- A brow divider has four points in a row. This part carries the one that is held on the middle of the nose, between two neighbouring points.
- Measured from its first pivot pin: second pin at 65 mm, end of the tip at 137.5 mm, all on one centreline.
- Both pins are 3.984 to 3.996 mm in diameter; play below 0.03 mm. At each, a 7 mm washer bears on the underside and a 5 mm flange, with a 0.1 mm root radius, on the top, pressed with up to 24 N.
- A parallel bar lies on either side in the same layer. When the tool closes, their near edges come to 4 mm from this part's centreline, and this part must stop them there. Either may then press on it with up to about 110 N, near the second pin.
- In use, up to 2 N sideways at the tip.
- The user must see skin on both sides of the last 40 mm, and the tip's exact centre. Tip radius at least 1 mm.
- Alcohol wipes; 6 g at most; 3,000 a year.

Two jobs set the outline. As a stop, the part has to be 8 mm wide where its neighbours close on it, and it keeps that width up to the second pin, which also seats the 7 mm washers. As a pointer, it should hide little, so from there it narrows over about 12 mm to a 3.5 mm finger. With the tool closed, that leaves a gap of 2.25 mm on each side.

At 2 N the finger's root sees 2 × 60 / 1.63 mm³ = 74 MPa, which is slight. Shoulders are blended at R 15. The tip has a 1.5 mm radius and a sighting line about 10 mm long.

I use hard-rolled 301 stainless, so that the finger springs back from a knock. At 0.8 mm it weighs 5 g; 1.0 mm would exceed 6 g. It is laser engraved and cut, its holes are reamed to 4 H7 and countersunk to 4.2 mm to clear the flange roots, and its edges are polished to R 0.15.

The part in CadQuery (millimetres):

```python
"""Centre pointer."""

from math import cos, radians, sin, tan
import cadquery as cq

ARM = 170  # the tool's two longest arms, from their shared pivot to the tip
LINK = 65  # between this part's two pins
HALF = LINK / 2  # from that shared pivot to this part's first pin, along one long arm
POINTER = ARM - HALF
WIDTH = 8
THICK = 0.8
EDGE_R = 0.15  # polished round
TIP_R = 1.5
BLEND_R = 15
NECK_START, NECK_END = LINK + 0.5, LINK + 12  # the centre pointer narrows to its finger
FINGER_W = 3.5
FINGER_ANGLE = 2
MARK_W = 0.15
MARK_DEPTH = 0.05
SIGHT = 10  # length of the sighting line at the tip
PIVOT = 4
PIVOT_MOUTH = 4.2  # countersunk to clear the root of the flange
POINTER_HOLES = [(0, 0), (LINK, 0)]

# A round root about the origin, and flanks that run from the width into a blunt tip.
slant = radians(FINGER_ANGLE)
tip_x, tip_y = POINTER - TIP_R * (1 - sin(slant)), TIP_R * cos(slant)
shoulder_x = tip_x - (FINGER_W / 2 - tip_y) / tan(slant)

bar = (
    cq.Workplane("XY")
    .moveTo(0, WIDTH / 2)
    .lineTo(NECK_START, WIDTH / 2)
    .lineTo(NECK_END, FINGER_W / 2)
    .lineTo(shoulder_x, FINGER_W / 2)
    .lineTo(tip_x, tip_y)
    .threePointArc((POINTER, 0), (tip_x, -tip_y))
    .lineTo(shoulder_x, -FINGER_W / 2)
    .lineTo(NECK_END, -FINGER_W / 2)
    .lineTo(NECK_START, -WIDTH / 2)
    .lineTo(0, -WIDTH / 2)
    .threePointArc((-WIDTH / 2, 0), (0, WIDTH / 2))
    .close()
    .extrude(THICK)
)

# blend the neck and the shoulders, then polish the edges
bar = bar.edges("|Z").filter(lambda e: LINK < e.Center().x < shoulder_x + 1).fillet(BLEND_R)
bar = bar.faces("|Z").edges().fillet(EDGE_R)

bar = (
    bar.faces(">Z")
    .workplane(origin=(0, 0, THICK))
    .pushPoints(POINTER_HOLES)
    .cskHole(PIVOT, PIVOT_MOUTH, 90)
)

mark = (
    cq.Workplane("XY", origin=(POINTER - SIGHT / 2, 0, THICK))
    .rect(SIGHT, MARK_W)
    .extrude(-MARK_DEPTH)
)

result = bar.cut(mark)
```
